A hydraulic cylinder opens and shuts one shell of a subsea chamber through an arm. Design the pin that joins the cylinder's rod to the arm.

Distances count from the arm's open side.
- Arm: aluminium, 65 mm thick, with a blind 25 mm H7 bore 59.7 mm deep. A pocket from 19 to 46 mm crosses the bore.
- Rod eye: 25 mm wide, 25 mm bore, in the middle of the pocket.
- A keeper washer, 26 mm across, is screwed flat on the arm with its centre 21 mm from the pin's axis.
- Force: 45 kN pulling at each closing, 65 kN pushing if the shell is blocked.
- The pin turns a little, in sea water, and must come out from the open side.
- Eight a year.

The bore is blind, so the pin can't be driven out from behind. It has an M8 thread, 14 mm deep, in its outer end for a puller. At 59.5 mm long it stays just below the arm's face, where the keeper covers its edge and holds it in.

It is turned and ground from 316 bar to 24.95 mm, a slip fit in both bores, with 1 mm chamfers to lead it in.

Bending is the worst load. The bearing lengths beside the eye are 19 and 13.5 mm, so the shorter takes 34.6 of the 65 kN. In mid-eye that gives 34.6 × 20.25 − 32.5 × 6.25 = 497 N·m, or 326 MPa on a section modulus of 1,525 mm³. Annealed 316 yields at about 205 MPa, so the bar has to be strain-hardened, with a certified yield of at least 450 MPa, 1.4 times the stress. Shear is mild, at 71 MPa in the more loaded section.

The model, in FreeCAD:

```python
"""Rod pin."""

import FreeCAD as App
import Part
from FreeCAD import Vector

NARROW_W = 65
ROD_PIN_D = 25
ROD_PIN_LONG = 54
G_EIGHTH = 9.73  # ISO 228 G1/8
PITCH = {3: 0.5, 4: 0.7, 5: 0.8, 6: 1, 8: 1.25, G_EIGHTH: 0.907, 10: 1.5, 12: 1.75, 16: 2, 20: 1.5, 24: 1.5}  # M20 and M24 are the fine threads of glands
TAP_DRILL = {3: 2.5, 4: 3.3, 5: 4.2, 6: 5, 8: 6.8, G_EIGHTH: 8.8, 10: 8.5, 12: 10.2, 16: 14, 20: 18.5, 24: 22.5}
PLAY = 0.05


def tapped(part, d, depth):
    """A thread, and its pilot hole, which goes three pitches further."""
    thread = Part.makeCylinder(d / 2, depth)
    pilot = Part.makeCylinder(TAP_DRILL[d] / 2, depth + 3 * PITCH[d])
    return part.cut(thread).cut(pilot)


def rims(part):
    """The round edges of a turned piece."""
    return [e for e in part.Edges if isinstance(e.Curve, Part.Circle)]


def pin(d, length, chamfered=1):
    """A pin that slips into an H7 bore of d."""
    part = Part.makeCylinder((d - PLAY) / 2, length, Vector(0, 0, 0))
    return part.makeChamfer(chamfered, rims(part))


width = NARROW_W

part = pin(ROD_PIN_D, (width + ROD_PIN_LONG) / 2)
part = tapped(part, 8, 14)

result = part
Part.show(result)
```
